- Joins a robot's upper-arm tube to its shoulder housing, with a seam that opens for service.
- Datum: seam face z = 0, positive toward the tube.
- Tube: 6061-T6, 108 mm outside, ends at z = 38; its end is bored to 103 mm, 9 mm deep. This joint is permanent.
- Housing: 150 mm outside, with an 88 mm socket. Two radial slots, 5.04 mm wide and 6 mm deep, lie at radius 50 mm, at 30° and 150°; they take 5 × 10 mm dowels.
- Clamp: two half rings round both parts' rims, reaching z = 5.2. Their groove has 15° flanks, from z = 2.67 at 120.8 mm diameter to z = 1.89 at 126.6 mm.
- A rubber band, 13 mm wide, covers the seam at 147.4 mm diameter.
- Bending: 304 N m in work, 770 N m for a moment when a brake catches.
- Plugs and wires pass inside.
- 4,000 a year.

The tube is 6061, so the end is too, and the two are welded. Every surface but the dowel holes is round, which makes it a turned part.

A plug of 102.9 mm enters the tube by 8 mm and centres it for the weld. The weakest section is the tube's bored end, with 2.5 mm of wall: 770 N m / 21,400 mm³ gives 36 MPa, well below what welded 6061 bears.

At the seam, a rim 125.8 mm across with a 15° flank fits the clamp's groove. Behind it the neck is 118.8 mm across, with 1 mm root radii against cracks. A spigot 3 mm long centres the housing, and two dowel holes set the angle and carry torque. From 150 mm the outside runs down a cone to the tube, with a 16 mm blend.

Seam face, spigot and dowel holes are cut after welding, so that distortion doesn't tilt the arm. Anodising follows.

The part in CadQuery (millimetres):

```python
"""Shoulder flare."""

import math
import cadquery as cq

LEAD_IN = 0.5
SEAM_SLIP = 0.04
RIM_INSET, RIM_H, RIM_TIP, RIM_FLANK, NECK, NECK_ROUND, SPIGOT = 10.8, 3.5, 2, 15, 5.5, 1, 3
DOWEL_D = 5
DOWEL_L = 10
DOWEL_ANGLES = (30, 150)
BAND_SUNK = 1.3
CLAMP_BAND_W = 13

r = 75  # housing
spigot_r = 44
spline_bolt_r = 50
seat_r = r - BAND_SUNK
tip_r = seat_r - RIM_INSET
neck_r = tip_r - RIM_H

UPPER_R = 54
TUBE_WALL, TUBE_PLUG, PLUG_PLAY = 3, 8, 0.05
SEAT_WALL = 2.5
SHOULDER_FLARE = (9.5, 30, 38, 16)


def polar(r, angle):
    return r * math.cos(math.radians(angle)), r * math.sin(math.radians(angle))


def revolved(section):
    """A section of (radius, z) turned about z."""
    return cq.Workplane("XZ").polyline(section).close().revolve(360, (0, 0, 0), (0, 1, 0))


def blind_hole(d, z, depth, drill, beyond):
    """From z; a negative depth goes down. Its drill runs on beyond it, and ends in a 140 degree point."""
    core, way = drill / 2, math.copysign(1, depth)
    bottom = z + depth + way * beyond
    return revolved([(0, z), (d / 2, z), (d / 2, z + depth), (core, z + depth), (core, bottom), (0, bottom + way * core * math.tan(math.radians(20)))])


def reamed(d, z, depth):
    return blind_hole(d, z, depth, round(d - 0.2, 1), 0.6)


tube_r = UPPER_R
collar, cone, end, blend = SHOULDER_FLARE
plug = tube_r - SEAT_WALL - PLUG_PLAY
wide, narrow = tube_r - 2 * TUBE_WALL, spigot_r - 3
step = NECK + 3
male_r = spigot_r - SEAM_SLIP

seam_spigot = [(male_r - LEAD_IN, -SPIGOT), (male_r, LEAD_IN - SPIGOT), (male_r, 0)]
clamp_rim = [(tip_r, 0), (tip_r, RIM_TIP), (neck_r, RIM_TIP + RIM_H * math.tan(math.radians(RIM_FLANK))), (neck_r, NECK)]
# From the mating face over the band's seat, out to r.
seam_outside = [*clamp_rim, (seat_r, NECK), (seat_r, CLAMP_BAND_W / 2), (r, CLAMP_BAND_W / 2)]
tube_end_outside = [
    *seam_spigot, *seam_outside, (r, collar), (tube_r, cone), (tube_r, end),
    (plug, end), (plug, end + TUBE_PLUG - LEAD_IN), (plug - LEAD_IN, end + TUBE_PLUG),
]
tube_end_inside = [(wide, end + TUBE_PLUG), (wide, step + 3), (narrow, step), (narrow, LEAD_IN - SPIGOT), (narrow + LEAD_IN, -SPIGOT)]

part = revolved(tube_end_outside + tube_end_inside)

# The arm's bending moment passes these two corners.
part = part.edges("%CIRCLE").filter(lambda e: abs(e.radius() - neck_r) < 0.01).fillet(NECK_ROUND)
part = (
    part.edges("%CIRCLE")
    .filter(lambda e: abs(e.radius() - tube_r) < 0.01 and abs(e.Center().z - cone) < 0.01)
    .fillet(blend)
)

# Unevenly spaced, so that a seam goes together one way only.
dowel_hole = reamed(DOWEL_D - 0.02, 0, DOWEL_L / 2 + 1)
for a in DOWEL_ANGLES:
    part = part.cut(dowel_hole.translate((*polar(spline_bolt_r, a), 0)))

result = part
```
